The back of the wrapper's mast is open so that the lift trolley can reach out. Close as much of it as you can against fingers and loose film.

Heights are from the deck, sideways sizes from the mast's middle. The opening is 140 mm wide and 2,062 mm high. Two trolley plates run the whole height, with inner faces 60 mm either side, so two narrow slots must stay. Two steel tabs with M5 threads, 25 mm either side, are at 18 and 2,044 mm up; their faces lie 2 mm inside the mast's back.

A drag chain's fixed end bolts to your inner face with two M5 screws, 45 mm to the right, at 1,042 and 1,062 mm up. The chain moves from 19 mm inside the mast's back inward, and within 52.5 mm either side. Its fixed end reaches 43 mm in from the mast's back, and the trolley passes 10 mm beyond that. Nobody should lean on this part, but it gets touched. It must come off for service. 300 a year.

Over 2 m between fixings, stiffness is the difficulty. A flat 2 mm strip would flap into the chain, so the cover is a shallow channel: 2 mm S235, laser-cut and folded, with both edges turned in by 16 mm. That makes it about fifty times stiffer than the flat strip, and the lips still end 3 mm short of the chain. A 50 N push halfway up would still bow it by about 10 mm. The lips would then pass 4 mm outside the chain, but the chain's fixed end would have no room left to a passing trolley, so it is a guard and not a handrail.

It is 117 mm wide, which leaves 1.5 mm to each trolley plate. To centre it that closely, the four fixing holes are 6.6 mm for M5 screws, so it can be shifted before they are tightened. The chain's two holes are 5.5 mm. At 2,054 mm long it stops 4 mm short at both ends. With 2 mm sheet on the tabs it lies flush with the mast's back. It is powder coated.

The part in CadQuery (millimetres):

```python
"""Slot cover. z runs up from the floor, with the deck at z = 260; the mast's back is at x = 505, and y runs to the right from the mast's middle."""

import cadquery as cq

SIDES = (-1, 1)  # left, right
DECK_Z = 250
DECK_T = 10
DECK_TOP = DECK_Z + DECK_T
MAST_X = 350
MAST_DEPTH = 155
MAST_TOP = 2322
MAST_REAR = MAST_X + MAST_DEPTH
STRIP_W = 117
STRIP_T = 2
STRIP_LIP = 16
TAB_H = 36
TAB_SCREW = 25
DRAG_R = 45
DRAG_FIXED = 1330
DRAG_END = 36
DRAG_SCREWS = [(DRAG_R, DRAG_FIXED - drop) for drop in (8, DRAG_END - 8)]

CLEAR = {3: 3.4, 4: 4.5, 5: 5.5, 6: 6.6, 8: 9, 10: 11, 12: 13.5, 16: 17.5}
STRIP_SCREWS = [(s * TAB_SCREW, z) for z in (DECK_TOP + TAB_H / 2, MAST_TOP - TAB_H / 2) for s in SIDES]

lip = MAST_REAR - STRIP_LIP
bottom = DECK_TOP + 4
height = MAST_TOP - 4 - bottom


def block(depth, width, radius):
    """A block from the lips' edges towards the mast's back, with its rear upright edges rounded."""
    return (
        cq.Workplane("XY", origin=(lip, 0, bottom))
        .box(depth, width, height, centered=(False, True, False))
        .edges("|Z and >X")
        .fillet(radius)
    )


# bent sheet, with an inside radius of one thickness
outside = block(STRIP_LIP, STRIP_W, 2 * STRIP_T)
inside = block(STRIP_LIP - STRIP_T, STRIP_W - 2 * STRIP_T, STRIP_T)

result = (
    outside.cut(inside)
    .copyWorkplane(cq.Workplane("YZ", origin=(MAST_REAR, 0, 0)))
    .pushPoints(STRIP_SCREWS)
    .hole(CLEAR[6])
    .pushPoints(DRAG_SCREWS)
    .hole(CLEAR[5])
)
```
